Please design the coloured ring that marks the twisting joint in the robot's upper arm. It should read as a raised violet line against the silver covers.

Two half covers close round the arm, with a 0.2 mm gap between them in a plane through the arm's axis. Either one must come off alone, with whatever is fixed to it. Together they are 94 mm in diameter. At a step, our datum, they drop to a seat of 92.3 that runs 18 mm to the covers' end. The next arm section begins 1 mm beyond that end and turns against it by ±100°, so nothing may bridge or foul that gap.

The ring carries no load beyond knocks and wiping, indoors at 0 to 40 °C. Each robot has two such joints; we build 100 robots a year.

Either cover must come off alone, so the ring is made as two equal halves, each glued to its own cover. Each half stops 0.1 mm short of the parting plane, which continues the covers' own gap. One shape serves all four places, 400 a year.

The bore is 92.4, which leaves 0.05 all round for adhesive on the 92.3 seat. At 94.6 outside it stands 0.3 mm above the covers, enough to show as a raised edge, with a wall of 1.1. It is 13 wide and butts against the step, which places it without a jig. The last 5 mm of the seat stay bare, so neither ring nor squeezed-out glue reaches the turning gap.

I print it in nylon powder and paint it before bonding. That gives a sharper colour line than masking a curved cover, needs no tool, and the thin half ring bends a little to follow its seat.

The model, in FreeCAD:

```python
"""Upper arm band: one half, on the -y side of the parting plane y = 0.

z runs along the arm's axis. The step, the brief's datum, is at z = -141, and the covers end above it at z = -123.
"""

import FreeCAD as App
import Part
from FreeCAD import Vector

FAR = 2000  # beyond every piece


def sleeve(bore, d, z0, z1):
    base = Vector(0, 0, z0)
    return Part.makeCylinder(d / 2, z1 - z0, base).cut(Part.makeCylinder(bore / 2, z1 - z0, base))


SEAM = 0.2
UPPER_ARM_BAND = (-141, -128)
BAND_BORE = 92.4
BAND_D = 94.6

span = UPPER_ARM_BAND

half = sleeve(BAND_BORE, BAND_D, *span)
half = half.common(Part.makeBox(FAR, FAR, FAR, Vector(-FAR / 2, -SEAM / 2 - FAR, -FAR / 2)))

result = half
Part.show(result)
```
